At the right shoulder of a gamepad a forefinger presses this button, which works a small switch that clicks after 0.25 mm at 1.6 N. In the case's plan, take the centre of the shoulder's 42 mm arc as datum. The wall's inner face lies at radius 39.6, and its notch runs from 36.6° to 66.4° and is 7.9 mm high; a 2 mm hinge pin stands at radius 36, 69°; the switch's 3.4 mm plunger points outward with its tip at radius 37.5, 42°, and, with the gamepad's face up, its axis 3.9 mm above the notch's lower edge; and a fixed 1.6 mm stop stands at radius 39.5, 49°. The case closes along the pin's direction with the switch already in place, so the button has to pass over the plunger. The button must not swing outward through the notch. Plan for 200,000 a year.

A hinge at one end gives the switch a steady stroke wherever the finger lands. The toe sits about 17 mm from the pin, so 0.25 mm of travel is less than a degree of swing.

The face follows the shoulder and stands 1.2 mm outside its arc, with rounded edges and three ribs at the free end for feel. That end stands about 0.6 mm back from the notch's edge so that it can swing past the edge. A web leads to a 4.4 mm hub with a 2.2 mm bore, loose on the pin.

Behind the face, a rounded toe meets the plunger. A bevel below it, 1.2 mm deep and 2.4 mm high, rides over the plunger as the case closes, and swings the loose button outward if it hangs in the way. A lug reaches behind the wall beside the notch and keeps the button from swinging out. It has 0.4 mm of float, so tolerances can't hold the switch pressed.

ABS, moulded along the pin's direction, gives all of this in one piece.

CAD program (FreeCAD, mm):

```python
"""Right button. The brief's datum, the arc's centre, lies at x = 16, y = -13.5; the gamepad's face is on z = 0 and looks up."""

import math
import FreeCAD as App
import Part
from FreeCAD import Vector

DRAFT = 0.6
LEAN = math.tan(math.radians(DRAFT))
LEAD_IN = 0.5
SIDE_WALL = 2.3
PLAY = 0.2
FLOAT = 0.4  # the lug stands this far off the wall, so that no tolerance jams the button or presses the switch
SHOULDER, SHOULDER_R, SHOULDER_SPAN, SHOULDER_Z = Vector(16, -13.5, 0), 42, (37, 66), (-10.7, -3.2)  # the arc that the shoulder follows
HINGE = SHOULDER + App.Rotation(Vector(0, 0, 1), 69).multVec(Vector(SHOULDER_R - 6, 0, 0))
HINGE_D = 2
HINGE_HUB_D = 4.4
PRESS_ANGLE = 42
PRESS_R = 37.5
SHOULDER_EDGE = 0.8  # radius round the button's face
SHOULDER_RELIEF = 0.3  # the button's free end stands back by this angle, to swing past the edge of its notch
TOE_R, TOE_RAMP, TOE_H = 0.9, (1.2, 2.4), 5
TOE = SHOULDER + App.Rotation(Vector(0, 0, 1), PRESS_ANGLE).multVec(Vector(PRESS_R + TOE_R, 0, 0))


def polar(r, angle, z=0):
    return Vector(r * math.cos(math.radians(angle)), r * math.sin(math.radians(angle)), z)


def sector(inner, outer, first, last, z):
    """A piece of a ring."""
    angles = (first, (first + last) / 2, last)
    a, b, c = [SHOULDER + polar(inner, angle, z) for angle in angles]
    d, e, f = [SHOULDER + polar(outer, angle, z) for angle in angles]
    return Part.Wire([
        Part.Arc(a, b, c).toShape(),
        Part.LineSegment(c, f).toShape(),
        Part.Arc(f, e, d).toShape(),
        Part.LineSegment(d, a).toShape(),
    ])


def inset(points, distance):
    """The corners of a counterclockwise outline, moved inwards with sharp corners."""
    moved = []
    for i, point in enumerate(points):
        u = (point - points[i - 1]).normalize()
        v = (points[(i + 1) % len(points)] - point).normalize()
        moved.append(point + (v - u) * (distance / u.cross(v).z))
    return moved


def pillar(d, start, end, centre):
    """A drafted boss or core pin from the height start to the height end, where it is d across."""
    wide = d / 2 + abs(end - start) * LEAN
    bottom, top = (wide, d / 2) if start < end else (d / 2, wide)
    return Part.makeCone(bottom, top, abs(end - start), centre + Vector(0, 0, min(start, end)))


def toe_ramp():
    """The bevel under the shoulder button's toe, wider than the switch's plunger."""
    (depth, height), low = TOE_RAMP, SHOULDER_Z[0]
    rows = ((low, PRESS_R - 1, PRESS_R + depth, 3.6), (low + height, PRESS_R - 0.5, PRESS_R, 3.2))
    return Part.makeLoft([sector(inner, outer, PRESS_ANGLE - half, PRESS_ANGLE + half, z) for z, inner, outer, half in rows], True, True)


def make_right_button():
    low, high = SHOULDER_Z
    first, last = SHOULDER_SPAN
    end = first + SHOULDER_RELIEF
    inside = SHOULDER_R - SIDE_WALL - 0.1 - FLOAT
    button = Part.makeLoft([
        sector(SHOULDER_R - 1.2, SHOULDER_R + 1.2, end, last, low),
        sector(SHOULDER_R - 1.1, SHOULDER_R + 1.1, end + 0.15, last - 0.15, high),
    ], True, True)
    crest = [
        e for e in button.Edges
        if e.CenterOfMass.z > low + 0.1
        and all((Vector(v.X, v.Y, 0) - SHOULDER).Length > SHOULDER_R for v in e.Vertexes)
    ]
    button = button.makeFillet(SHOULDER_EDGE, crest)
    for angle in (first + 3, first + 6, first + 9):
        button = button.fuse(pillar(1.2, low, high - SHOULDER_EDGE, SHOULDER + polar(SHOULDER_R + 1, angle)))

    # web to the hinge
    points = [SHOULDER + polar(SHOULDER_R - r, last + a, low) for r, a in ((0.5, -4), (0.5, -0.5), (4.8, -0.4), (4.9, 3), (7.1, 3), (7, -2), (5.5, -4.2))]
    upper = [p + Vector(0, 0, high - low) for p in inset(points, (high - low) * math.tan(math.radians(1)))]
    web = Part.makeLoft([Part.makePolygon(row + row[:1]) for row in (points, upper)], True, True)
    button = button.fuse(web).removeSplitter()

    # the lug that stops against the wall, and the toe, whose ramp rides over the switch's plunger as the shells close
    lug = Part.Face(sector(inside - 1.2, inside, first - 4, PRESS_ANGLE + 1.5, low)).extrude(Vector(0, 0, 3))
    button = button.fuse(lug).removeSplitter()
    toe = Part.makeLoft([
        sector(inside - 1.1 + less, SHOULDER_R, first + 0.8 + 1.5 * less, PRESS_ANGLE + 1.5 - 1.5 * less, z)
        for z, less in ((low, 0), (low + TOE_H, 0.06))
    ], True, True)
    button = button.fuse(toe).removeSplitter()
    button = button.fuse(pillar(2 * TOE_R - 0.08, low, low + TOE_H, TOE)).removeSplitter()
    button = button.cut(toe_ramp())

    button = button.fuse(pillar(HINGE_HUB_D, low, high, HINGE)).removeSplitter()
    button = button.cut(pillar(HINGE_D + PLAY, high, low, HINGE))
    button = button.cut(Part.makeCone(HINGE_D / 2, HINGE_D / 2 + LEAD_IN, LEAD_IN, HINGE + Vector(0, 0, high - LEAD_IN)))
    return button.removeSplitter()


result = make_right_button()
Part.show(result)
```
